A pallet truck needs a front cover that closes its drive bay and takes in a folded rider's platform; 150 a year, on a small tooling budget. With x from the centre line, y back from the chassis front and z from the floor, it stands on a chassis 730 mm wide with 75 mm corners, topped at z = 261 in front, with sides that turn up through an 82 mm radius to an edge at y = 202 and rise to z = 775; above these it meets a dash, also at y = 202, with 45 mm shoulders and its top at z = 832. The platform is 472 mm wide, spans z = 318 to 700 and reaches 31 mm behind the cover's face, which leans back 3°. Its arms pass at x = ±96 to ±156 below z = 310, a latch hook 15 mm high at z = 607 to 622, a 25 mm buffer at z = 661, and a 112 mm steering boot at x = 0, y = 203. M6 tabs wait with their faces at x = ±247, y = 5, z = 279; x = ±177, y = 25, z = 293; and x = ±359, y = 166, z = 657.

A cover this large in small numbers suits vacuum forming: it needs one plug, where an injection mould would use up the tooling budget. The material is ABS with a 4 mm wall.

Forming sets the shape. The sides taper by 2°, and the recess has 12° walls and 72 mm corners, so that the shell comes off its plug. The recess is 502 x 422 mm at the face and 34 mm deep, which leaves 3 mm behind the folded platform.

The openings are routed afterwards. The arm slots run from x = 91 to 161, 5 mm clear on each side, and up to z = 332. A slot 48 mm high lets the latch hook through as the cover is pushed on from the front, and the buffer gets a 32 mm hole. The rear edge cuts through a 120 mm opening for the boot. Edges stop 2 mm short of chassis and dash. Six 9 mm holes take sleeves, so the screws do not crush the plastic.

The model, in build123d:

```python
"""Hood."""

from functools import cache
from math import cos, radians, sin, tan
from build123d import *

RIGHT = (1, 0, 0)
BACK = (0, 1, 0)
FORE = (0, -1, 0)
UP = (0, 0, 1)
SIDES = (-1, 1)
CUT, KEEP = Mode.SUBTRACT, Mode.INTERSECT


def at(point, z_dir=UP, x_dir=None):
    """A place with its z along z_dir. As a screw's seat, the shank points against z_dir."""
    return Plane(point, x_dir=x_dir or (BACK if abs(Vector(z_dir).X) > 0.01 else RIGHT), z_dir=z_dir).location


def swung(point, angle, about=(0, 0)):
    """A point of a plane, turned by angle and carried to about."""
    c, s = cos(radians(angle)), sin(radians(angle))
    return about[0] + point[0] * c - point[1] * s, about[1] + point[0] * s + point[1] * c


def both(half):
    """The right half of a symmetric line, and its mirror image."""
    return [*half, *[(-p[0], *p[1:]) for p in reversed(half)]]


HALF_W = 365
CORNER_R = 75
SKIRT_LOW = 32
SIDE_TOP = 775
NOTCH_W = 160
HOOD_T = 4
HOOD_LOW = 263
HOOD_TOP = 832
HOOD_Y = 200
HOOD_LEAN, HOOD_DRAFT, CROWN_R, SHOULDER_R, HOOD_HEEL_R = 3, 2, 620, 45, 80
FRONT = Pos(0, 0, HOOD_LOW) * Rot(90 - HOOD_LEAN, 0, 0)  # the hood's face: x across, y up along it, z outward
RECESS_W, RECESS_SPAN, RECESS_DEEP, RECESS_R, RECESS_DRAFT = 251, (30, 452), 34, 72, 12
ARM_SLOT_X, ARM_SLOT_TOP, ROUTER_R = (91, 161), 332, 10
STRIKER_SLOT = (612, 48, 18)  # height, length, width
FINGER_SLOT = (240, 135, 64, 18)  # x, y, length, width
SCOOP, SCOOP_W, SCOOP_R = Pos(0, 135, 825) * Rot(108, 0, 0), 205, 16  # the shallow tray in the crown: x across, y out of its floor, z forward
TAB_UNDER = 18
COVER_HOLE_D = 9
SIDE_SCREW_Y, SIDE_SCREW_Z = 166, 657
SIDE_SCREW_X = HALF_W - (HOOD_Y - swung((SIDE_SCREW_Y, SIDE_SCREW_Z - HOOD_LOW), HOOD_LEAN)[0]) * tan(radians(HOOD_DRAFT))
HOOD_FRONT_SEATS = [FRONT * Pos(s * 247, TAB_UNDER - 1.5, 0) for s in SIDES]
HOOD_LEDGE_SEATS = [FRONT * Pos(s * (NOTCH_W + TAB_UNDER - 1), RECESS_SPAN[0], 0) * Rot(RECESS_DRAFT, 0, 0) * at((0, 0, -23), BACK, (0, 0, s)) for s in SIDES]
HOOD_SIDE_SEATS = [Pos(s * SIDE_SCREW_X, SIDE_SCREW_Y, SIDE_SCREW_Z) * Rot(0, 0, -s * HOOD_DRAFT) * at((0, 0, 0), (s, 0, 0), (0, 0, s)) for s in SIDES]
BOOT_HOLE_D = 120
RIM_D = 25
SKIN_T = 2
TREAD_T = 3
TREAD_FACE = SKIN_T - RIM_D - TREAD_T
MAT_T = 5
BUFFER_H = 10
BUFFER_UP = 400
BUFFER_HOLE_D = 32
BUFFER_FOOT = TREAD_FACE - MAT_T - BUFFER_H
BUFFER = FRONT * Pos(0, BUFFER_UP, BUFFER_FOOT)
BUFFER_WAY = at((BUFFER * Pos(0, 0, BUFFER_H / 2)).position, FORE)
TILLER_Y = 203
TILLER = Pos(0, TILLER_Y, 0)


def pivot(x, point, angle=0):
    """A place on a transverse axis: z along x, and x at angle above the y axis."""
    return at((x, *point), RIGHT) * Rot(0, 0, angle)


def side(x):
    return Plane.YZ.offset(x)


def across(y):
    return Plane.XZ.offset(-y)


def closed(turns, plane):
    """A face bounded by arcs (start, middle, end) and the lines between them."""
    with BuildSketch(plane) as sketch:
        with BuildLine():
            for (start, middle, end), (following, _, _) in zip(turns, turns[1:] + turns[:1]):
                if (end - start).length > 1e-6:
                    ThreePointArc(start, middle, end)
                if (following - end).length > 1e-6:
                    Line(end, following)
        make_face()
    return sketch.sketch


def outline(points, plane=Plane.XY):
    """A polygon; a third number rounds that corner."""
    corners, turns = [Vector(*p[:2]) for p in points], []
    for k, (point, c) in enumerate(zip(points, corners)):
        a, b = (corners[k - 1] - c).normalized(), (corners[(k + 1) % len(corners)] - c).normalized()
        r, half = point[2] if len(point) > 2 else 0, radians(a.get_angle(b)) / 2
        turns.append((c + a * (r / tan(half)), c + (a + b).normalized() * (r / sin(half) - r), c + b * (r / tan(half))) if r else (c, c, c))
    return closed(turns, plane)


def shifted(points, by, loop=False):
    """The line that runs by so much to the left of points."""
    corners = [Vector(*p[:2]) for p in points]
    normals = [Vector(a.Y - b.Y, b.X - a.X).normalized() for a, b in zip(corners, corners[1:] + corners[:1])]
    pairs = zip(normals[-1:] + normals[:-1], normals) if loop else zip(normals[:1] + normals[:-1], normals[:-1] + normals[-2:-1])
    return [tuple(c + (m + n) * (by / (1 + m.dot(n))))[:2] for c, (m, n) in zip(corners, pairs)]


def plate(points, t, plane=Plane.XY, mode=Mode.ADD):
    extrude(outline(points, plane), t, dir=plane.z_dir, mode=mode)


def oblong(xs, ys, r=0):
    return [(xs[0], ys[0], r), (xs[1], ys[0], r), (xs[1], ys[1], r), (xs[0], ys[1], r)]


def rounds(d, zs, places=(Location(),), mode=Mode.ADD):
    with Locations(*places), Locations((0, 0, sum(zs) / 2)):
        Cylinder(d / 2, zs[1] - zs[0], mode=mode)


def slots(places, length, width, zs, mode=CUT):
    for place in places:
        plate(oblong((-length / 2, length / 2), (-width / 2, width / 2), width / 2), zs[1] - zs[0], Plane(place).offset(zs[0]), mode)


@cache
def hood_form(inset):
    """The hood's outer face (inset 0) or inner face, as a solid that runs on past the trim lines."""
    with BuildPart() as p:
        lean, slope = Plane(Pos(0, 0, HOOD_LOW) * Rot(-HOOD_LEAN, 0, 0)), tan(radians(HOOD_DRAFT))
        plan = shifted(both([(HALF_W - HOOD_Y * slope, 0), (HALF_W + 100 * slope, HOOD_Y + 100)]), inset, loop=True)
        plate([(*q, (CORNER_R - inset) * (q[1] < HOOD_Y)) for q in plan], 700, lean.offset(-60))
        crown = swung((0, -CROWN_R), HOOD_LEAN, (HOOD_Y, HOOD_TOP))
        rounds(2 * (CROWN_R - inset), (-500, 500), [pivot(0, crown, -90)], KEEP)
        top = p.faces().sort_by(Axis.Z)[-1]
        fillet(top.edges().sort_by(Axis.Y)[:-1], SHOULDER_R - inset)
        grow = inset / cos(radians(RECESS_DRAFT))
        mouth = oblong((-RECESS_W - grow, RECESS_W + grow), (RECESS_SPAN[0] - grow, RECESS_SPAN[1] + grow), RECESS_R + grow)
        extrude(outline([(x, -y, r) for x, y, r in mouth], Plane(FRONT * Rot(180, 0, 0))), RECESS_DEEP + inset, taper=RECESS_DRAFT, mode=CUT)
        face, floor = p.faces().filter_by(Plane(FRONT)).sort_by(Axis.Y)[:2]
        rim, foot = face.inner_wires()[0].edges(), floor.edges()
        fillet(rim, 9 - inset)
        fillet(foot, 5 + inset)
        plate(oblong((-SCOOP_W - inset, SCOOP_W + inset), (-inset, 60), SCOOP_R + inset), 200, Plane(SCOOP).offset(-40), CUT)
        fillet(p.edges(Select.NEW), 10 - inset)
    return p.part


with BuildPart() as p:
    add(hood_form(0))
    add(hood_form(HOOD_T), mode=CUT)
    plate([(-10, HOOD_LOW), (HOOD_Y, HOOD_LOW, HOOD_HEEL_R), (HOOD_Y, 900), (-10, 900)], 800, side(-400), KEEP)
    for s in SIDES:
        plate(oblong([s * x for x in ARM_SLOT_X], (SKIRT_LOW, ARM_SLOT_TOP), ROUTER_R), 100, across(90), CUT)
    slots([at((0, 0, STRIKER_SLOT[0]), BACK, UP)], *STRIKER_SLOT[1:], (0, 90))
    rounds(BUFFER_HOLE_D, (-BUFFER_H, BUFFER_H), [BUFFER_WAY], CUT)
    slots([Pos(s * FINGER_SLOT[0], FINGER_SLOT[1], 0) for s in SIDES], *FINGER_SLOT[2:], (SIDE_TOP, 900))
    rounds(BOOT_HOLE_D, (SIDE_TOP, 900), [TILLER], CUT)
    rounds(COVER_HOLE_D, (-10, 1), HOOD_FRONT_SEATS + HOOD_SIDE_SEATS + HOOD_LEDGE_SEATS, CUT)

result = p.part
```
